In a toy's greased gearbox, this compound gear takes the drive from a 10-tooth brass motor pinion at up to 9,500 rpm and 4.5 N mm, and passes it to a 30-tooth nylon wheel, slowing it 3:1 in each mesh. It turns on a fixed 2 mm steel pin; both centre distances are 12 mm, the teeth are module 0.6 at 20 degrees, and the pinion and wheel that it meets are shifted by +0.35 and -0.35 module. From the inner end of this gear, the brass pinion covers -0.5 to 3.5 mm and the nylon wheel 3.7 to 6.7 mm, with fixed stops at -0.2 and 7.4 mm; 120,000 are needed a year.

The ratios and centres ask for a 30-tooth wheel and a 10-tooth pinion on one body. The loads are small: 13.5 N mm makes 4.5 N at the pinion's 3 mm pitch radius, or about 4.5 / (3 x 0.6 x 0.3) = 8 MPa. I mould both in one shot. Acetal runs well on steel, and against nylon and brass it never meets its own kind.

The wheel is 3 mm wide, which leaves 0.7 mm to the next one. The pinion runs on to 7.2 mm, 0.5 mm past its mate, so end play doesn't shorten the contact. Ten teeth would be undercut at their roots; a shift of +0.35 module reduces that, and the wheel takes -0.35 to keep the centres at 12 mm.

The wheel's inner side is cored 1.2 mm deep to a 1.8 mm web, so that it shrinks evenly and stays round. The bore is 2.15 mm, with chamfered ends.

The model, in CadQuery:

```python
"""First gear."""

import math
import cadquery as cq

MODULE, SHIFT, BACKLASH = 0.6, 0.35, 0.12
MESHES = [(10, 30, 67, 3), (10, 30, 70.7, 3), (12, 36, 74.5, 3.6), (12, 36, 78.9, 5)]
PINION_OVER = 0.5  # a pinion is wider than its wheel
BORE_CHAMFER = 0.3
PIN_D = 2


def polar(r, degrees):
    return r * math.cos(math.radians(degrees)), r * math.sin(math.radians(degrees))


def tip_radius(teeth, pinion):
    return MODULE * (teeth / 2 + 1 + (SHIFT - 0.1 if pinion else -SHIFT))


def gear_face(teeth, pinion, z=0):
    """Involute teeth, 20 degrees. A pinion has a tooth on x and is shifted out; a wheel has a gap there and is shifted in."""
    angle, shift = math.radians(20), SHIFT if pinion else -SHIFT
    pitch = MODULE * teeth / 2
    base, root, tip = pitch * math.cos(angle), pitch - MODULE * (1.25 - shift), tip_radius(teeth, pinion)
    mid = (base + tip) / 2

    def half(r):
        roll = math.acos(base / max(r, base))
        thick = math.pi / 2 + 2 * shift * math.tan(angle) - BACKLASH / 2 / MODULE
        return math.degrees(thick / teeth + math.tan(angle) - angle - math.tan(roll) + roll)

    step = 360 / teeth
    first = 0 if pinion else step / 2
    face = cq.Workplane("XY", origin=(0, 0, z)).moveTo(*polar(root, first - half(root)))
    for k in range(teeth):
        middle = first + k * step
        face = (
            face.lineTo(*polar(base, middle - half(base)))
            .threePointArc(polar(mid, middle - half(mid)), polar(tip, middle - half(tip)))
            .lineTo(*polar(tip, middle + half(tip)))
            .threePointArc(polar(mid, middle + half(mid)), polar(base, middle + half(base)))
            .lineTo(*polar(root, middle + half(root)))
        )
        if k < teeth - 1:
            face = face.lineTo(*polar(root, middle + step - half(root)))
    return face.close()


def pinion_end(k):
    """x of the outer face of the pinion of mesh k."""
    return MESHES[k][2] + MESHES[k][3] + PINION_OVER


k = 0

_, teeth, x, wide = MESHES[k]
wheel = gear_face(teeth, False).extrude(wide)
pinion = gear_face(MESHES[k + 1][0], True, wide).extrude(pinion_end(k + 1) - x - wide)

# the wheel is cored to an even web
core = cq.Workplane("XY").circle(MODULE * teeth / 2 - 2.6).circle(2.7).extrude(wide - 1.8)

gear = (
    wheel.union(pinion)
    .cut(core)
    .faces(">Z")
    .workplane(origin=(0, 0, 0))
    .hole(PIN_D + 0.15)
)

result = (
    gear.edges("%CIRCLE")
    .filter(lambda e: e.IsClosed() and e.radius() < PIN_D)
    .chamfer(BORE_CHAMFER)
)
```
